Near the top of a lift's travel, a spring-loaded slide must be halted while the carriage that bears it goes on. This part, fixed to the front of a sheet column, does the halting. The slide's lug comes up from below and strikes it on a ledge that lies 5 to 20 mm in front of the column's face, in a notch 36 mm wide with corners of 11 mm radius. The springs push up with as much as 231 N when the rack is off. When the lift is down, a plate on the carriage hangs close to the column, its lower edge 12 mm above the face that the lug strikes. A slot in that edge, 28 mm wide and 4 deep, must clear the part, and so must a lid on the carriage, 16 mm above that face. The column's wall is open from behind for M4 screws, and 500 units are built a year.

A plain block is enough: 24 mm wide, 16 deep and 12 high, sawn from 6061 flat bar, then drilled and tapped. The width leaves 2 mm on each side in the plate's slot and 6 between the notch's straight sides; at the notch's rounded corners 2.4 remain. The height leaves 4 mm under the slot's end and the lid when the lift is down.

It reaches 16 mm out, so it covers 11 mm of the ledge and stays 4 clear of the notch's end. Over 24 x 11 mm, 231 N press with 0.9 N/mm², too little to mark aluminium.

The push tilts the block about its upper rear edge. At worst it acts at the front edge, 16 mm out, against screws 6 mm below that edge: 231 x 16 / 6 = 616 N, or 308 N for each of two M4 screws, which is about 40 N/mm² in the thread's core. They stand 13 mm apart at mid-height, and come from behind, so nothing projects where the slide passes.

CAD program (CadQuery, mm):

```python
"""Rack stop."""

import cadquery as cq

PITCH_OF = {3: 0.5, 4: 0.7, 5: 0.8, 6: 1}
SIDES = (-1, 1)
STOP_X, STOP_L, STOP_H, STOP_SCREW_X = 12, 16, 12, 6.5


def drill_depth(d, length):
    return length + 4 * PITCH_OF[d]


def tapped(at, d, length):
    """A tapped hole that starts at a face and runs along -Y, with its tap drill's run-on and point."""
    core, depth = (d - PITCH_OF[d]) / 2, drill_depth(d, length)
    return (
        cq.Workplane("XY", origin=at)
        .polyline([(0, 0), (d / 2, 0), (d / 2, -length), (core, -length), (core, -depth), (0, -depth - core * 0.6)])
        .close()
        .revolve(360, (0, 0), (0, 1))
    )


stop = cq.Workplane("XY").box(2 * STOP_X, STOP_L, STOP_H, centered=(True, False, False)).translate((0, -STOP_L, 0))
for s in SIDES:
    stop = stop.cut(tapped((s * STOP_SCREW_X, 0, STOP_H / 2), 4, 8))

result = stop
```
